A swinging arm in a gait trainer is a 6061 aluminium tube, 31.75 mm across with a 3 mm wall, and needs a bearing carrier set across it at each of its two pivots. The same carrier serves both. It holds two sealed 6901 bearings (12 × 24 × 6 mm), one flush with each end, whose inner rings are kept apart by a spacer 15.6 mm across. At the lower pivot it turns between fork cheeks 50.8 mm apart, with a 1 mm shim on each side. The worst radial load is about 430 N, with a swing of about 10 degrees each way. Yearly need: 1,200.

Cheeks and shims leave 50.8 − 2 = 48.8 mm, and that is the length. It puts the bearings' centres 42.8 mm apart, a wide base against tilting.

The outside is 28.4 mm. That leaves 2.2 mm of wall round each bearing, and is still narrower than the tube, so the boss can pass through it and be welded all round. It is turned from 6061-T6 bar, to match the arm.

Each seat is 23.99 mm across and 6 mm deep, a light press on the 24 mm outer ring. Between the seats the bore is 20 mm, which makes a 2 mm shoulder for each outer ring and clears the spacer by 2.2 mm all round. Welding would pull finished seats out of round and out of line, so they are turned undersize and bored to size in the welded arm. Small leads at the ends help the bearings in.

The part in build123d (millimetres):

```python
"""Arm boss."""

import math
from build123d import *

BOSS_D = 28.4
BOSS_LEN = 48.8
PIVOT_BEARING = (12, 24, 6, 15.8, 16.4)  # 6901: bore, outside, width, inner ring's outside, outer ring's inside
PIVOT_SEAT = PIVOT_BEARING[1] - 0.01


def polygon(corners):
    """A face through corners (x, y) or (x, y, radius)."""
    if sum(a[0] * b[1] - a[1] * b[0] for a, b in zip(corners, [*corners[1:], corners[0]])) < 0:
        corners = corners[::-1]
    points, stops = [Vector(c[0], c[1]) for c in corners], []
    for k, (p, c) in enumerate(zip(points, corners)):
        u, v = (points[k - 1] - p).normalized(), (points[(k + 1) % len(points)] - p).normalized()
        r, half = c[2] if len(c) > 2 else 0, math.acos(u.dot(v)) / 2
        stops.append((p + u * (r / math.tan(half)), p + (u + v).normalized() * (r / math.sin(half) - r), p + v * (r / math.tan(half))) if r else (p,))
    edges = []
    for here, there in zip(stops, stops[1:] + stops[:1]):
        edges += [Edge.make_three_point_arc(*here)] if len(here) == 3 else []
        edges += [Edge.make_line(here[-1], there[0])] if (here[-1] - there[0]).length > 1e-6 else []
    return Face(Wire(edges))


def turned(*profile, mode=Mode.ADD):
    """Revolves (radius, z) corners about z."""
    add(Solid.revolve(Plane.XZ * polygon(profile), 360, Axis.Z), mode=mode)


def bearing_boss(d, long, seat_d, deep, stock):
    """Seats for two ball bearings, with a shoulder between them; stock is left in them until the boss is welded in."""
    half, r, seat, lead, bore = long / 2, d / 2, (seat_d - stock) / 2, 0.4 + stock / 2, round(seat_d) / 2 - 2
    with BuildPart() as boss:
        turned((seat + lead, -half), (r - 0.4, -half), (r, 0.4 - half), (r, half - 0.4), (r - 0.4, half), (seat + lead, half), (seat, half - lead),
               (seat, half - deep), (bore, half - deep), (bore, deep - half), (seat, deep - half), (seat, lead - half))
    return boss.part


stock = 0

result = bearing_boss(BOSS_D, BOSS_LEN, PIVOT_SEAT, PIVOT_BEARING[2], stock)
```
